A motor controller on a drone's arm gives off about 50 W and needs a housing that sheds this heat into the rotor wash. The housing closes against a flat arm face 70 mm wide, which has M3 threads at x = ±51.5, y = ±30 mm from the housing's centre, with x along the arm and the wash blowing along y; the circuit board, 106 × 49 mm and widened to 62 mm over its middle 92 mm, has screw holes at x = −48 and 33 on the centre line, a warm back that faces away from the arm through a 2.5 mm thermal pad of 36 × 44 mm, and leads that leave at the +x end. Rain and dust reach it, for which the board is potted, it carries only its own weight and the board's, and 16,000 are needed a year.

The case is cover and heat sink in one, so it has to be metal, and fins at 16,000 a year suit die casting in A380.

The box is 115 × 70 mm and 21 mm deep, with 2.5 mm over the board. Two bosses hold the board 2 mm off that wall, which presses the 2.5 mm pad by up to a fifth and gives heat a short path out. Bosses as high as the pad is thick would leave it no squeeze, and a boss or pad 0.1 mm out of size would then leave an air gap: over 36 × 44 mm that is 0.0001 / (0.026 × 0.00158) = 2.4 K/W, or 120 K at 50 W. The pad must be a soft grade, as a firm one would bow the board between its two screws. Eleven fins, 4 mm tall, run along y with the wash. Their flanks add about 11 × 2 × 4 × 64 = 5,600 mm² to a face of 8,050 mm².

The four corners are solid for the M3 screws, whose heads sit in deep recesses. The board is wide only between these corners. A gap in the +x wall lets the leads out.

Outside walls have 1.5° of draft, the room 2.5° and the fins 4°, so the casting leaves the die without slides.

CAD program (build123d, mm):

```python
"""Controller case."""

from functools import cache
from math import radians, tan
from typing import NamedTuple
from build123d import *

PITCH = {2.5: 0.45, 3: 0.5, 4: 0.7, 5: 0.8, 6: 1, 8: 1.25, 12: 1.75}
TAP_DRILL = {2.5: 2.05, 3: 2.5, 4: 3.3, 5: 4.2, 6: 5, 8: 6.8, 12: 10.2}
CLEAR = {2.5: 2.9, 3: 3.4, 4: 4.5, 5: 5.5, 6: 6.6}
WALL = 2.5  # over the board
DRAFT = 1.5
BOTH = (1, -1)
UP = (0, 0, 1)
DOWN = (0, 0, -1)
TIP_H = 70
CASE_L = 115
CASE_DEPTH = 21
CASE_FINS = 25
CASE_BOARD = 16.5  # leaves 2 mm for the 2.5 mm thermal pad, which is pressed
CASE_SEAT = 13
CASE_SCREWS, ESC_SIZE, ESC_SCREWS = (51.5, 30), (106, 49), [(-48, 0), (33, 0)]


class Bore(NamedTuple):
    """A machined hole: kind is drill, flat (flat-bottomed), ream or tap; depth is that of the full diameter or thread."""

    at: tuple
    along: tuple
    d: float
    depth: float
    kind: str = "drill"
    fine: float = 0  # the pitch of a fine thread

    @property
    def pilot(self):
        """Diameter and depth of the drill that opens it."""
        if self.fine:
            return self.d - self.fine, self.depth + 3 * self.fine
        return (TAP_DRILL[self.d], self.depth + 3 * PITCH[self.d]) if self.kind == "tap" else (self.d, self.depth)

    def seat(self, lift=0):
        """The place of a screw's head, so far above the mouth."""
        return facing(Vector(self.at) - Vector(self.along) * lift, -Vector(self.along))

    def exit(self, grip):
        """The place of a nut, so far behind the mouth."""
        return facing(Vector(self.at) + Vector(self.along) * grip, self.along)

    def moved(self, place):
        return self._replace(at=point(place, self.at), along=way(place, self.along))


def facing(at, z_dir, x_dir=None):
    return Plane(origin=at, z_dir=z_dir, x_dir=x_dir).location


def point(place, at=(0, 0, 0)):
    return tuple((place * Pos(*at)).position)


def way(place, direction=UP):
    return tuple((Vector(point(place, direction)) - place.position).normalized())


def slope(angle):
    return tan(radians(angle))


def corners(x, y):
    return [(i * x, j * y) for i in BOTH for j in BOTH]


def drill(bores):
    """Cuts the bores from the part that is being built."""
    add([facing(bore.at, bore.along) * bore_room(bore._replace(at=(0, 0, 0), along=UP)) for bore in bores], mode=Mode.SUBTRACT)


@cache
def bore_room(bore):
    d, depth = bore.pilot
    tip = 0 if bore.kind in ("flat", "ream") else 0.3 * d
    mouth = [(bore.d / 2, 0), (bore.d / 2, bore.depth), (d / 2, bore.depth)] if bore.kind == "tap" else [(d / 2, 0)]
    return turned([(0, 0), *mouth, (d / 2, depth), (0, depth + tip)])


def outline(points, radius=0, on=Plane.XY):
    """A polygon with rounded corners, whichever way round it is given."""
    points = list(points)
    turn = sum(a[0] * b[1] - a[1] * b[0] for a, b in zip(points, points[1:] + points[:1]))
    with BuildSketch(on) as sketch:
        Polygon(*(points if turn > 0 else points[::-1]), align=None)
        if radius:
            fillet(sketch.vertices(), radius)
    return sketch.sketch


def turned(profile):
    """The solid of an (r, z) profile about Z."""
    with BuildPart() as body:
        revolve(outline(profile, on=Plane.XZ).faces(), Axis.Z)
    return body.part


def stud(d, z0, z1, draft=DRAFT):
    """A round boss or core: d across at z0, narrowing toward z1 (widening, if the draft is negative)."""
    return turned([(0, z0), (d / 2, z0), (d / 2 - abs(z1 - z0) * slope(draft), z1), (0, z1)])


def drafted(sketch, height, angle):
    """A sketch on the XY plane, raised (or sunk) with its sides leaning in."""
    with BuildPart() as prism:
        extrude(sketch, height)
        sides = [face for face in prism.faces() if abs(face.normal_at().Z) < 0.5]
        draft(sides, Plane.XY if height > 0 else Plane.YX, angle)
    return prism.part


ESC_TAPS = [Bore((x, y, CASE_BOARD), UP, 3, 5.2, "tap") for x, y in ESC_SCREWS]
CASE_BORES = [*[Bore((x, y, CASE_SEAT), DOWN, CLEAR[3], CASE_SEAT + 1) for x, y in corners(*CASE_SCREWS)], *ESC_TAPS]


def case_rooms():
    """The room for the board, and the gap by which the leads leave at the +x end."""
    with BuildSketch() as room:
        Rectangle(CASE_L - 5, TIP_H - 5)
        with Locations(corners(CASE_L / 2, TIP_H / 2)):
            Rectangle(19, 17, mode=Mode.SUBTRACT)
        fillet(room.vertices(), 2.5)
    with BuildSketch() as gap:
        with Locations((CASE_L / 2, 0)):
            Rectangle(10, ESC_SIZE[1] - 1)
    return [drafted(room.sketch, CASE_DEPTH - WALL, 2.5), drafted(gap.sketch, CASE_DEPTH - WALL, 3)]


@cache
def case_casting():
    with BuildPart() as case:
        with BuildSketch():
            RectangleRounded(CASE_L, TIP_H, 4)
        extrude(amount=CASE_DEPTH, taper=DRAFT)
        add(case_rooms(), mode=Mode.SUBTRACT)
        with BuildSketch(Plane.XY.offset(CASE_DEPTH)):
            with Locations((-4.5, 0)), GridLocations(7.5, 0, 11, 1):
                Rectangle(2.6, TIP_H - 6)
        extrude(amount=CASE_FINS - CASE_DEPTH, taper=4)
        with Locations(ESC_SCREWS):
            add(stud(7, CASE_DEPTH - WALL, CASE_BOARD, 4))
            add(stud(7, CASE_DEPTH, CASE_FINS, 4))
        with Locations(corners(*CASE_SCREWS)):
            add(stud(5.9, CASE_SEAT, CASE_DEPTH, -DRAFT), mode=Mode.SUBTRACT)
    return case.part


@cache
def make_controller_case():
    with BuildPart() as case:
        add(case_casting())
        drill(CASE_BORES)
    return case.part


result = make_controller_case()
```
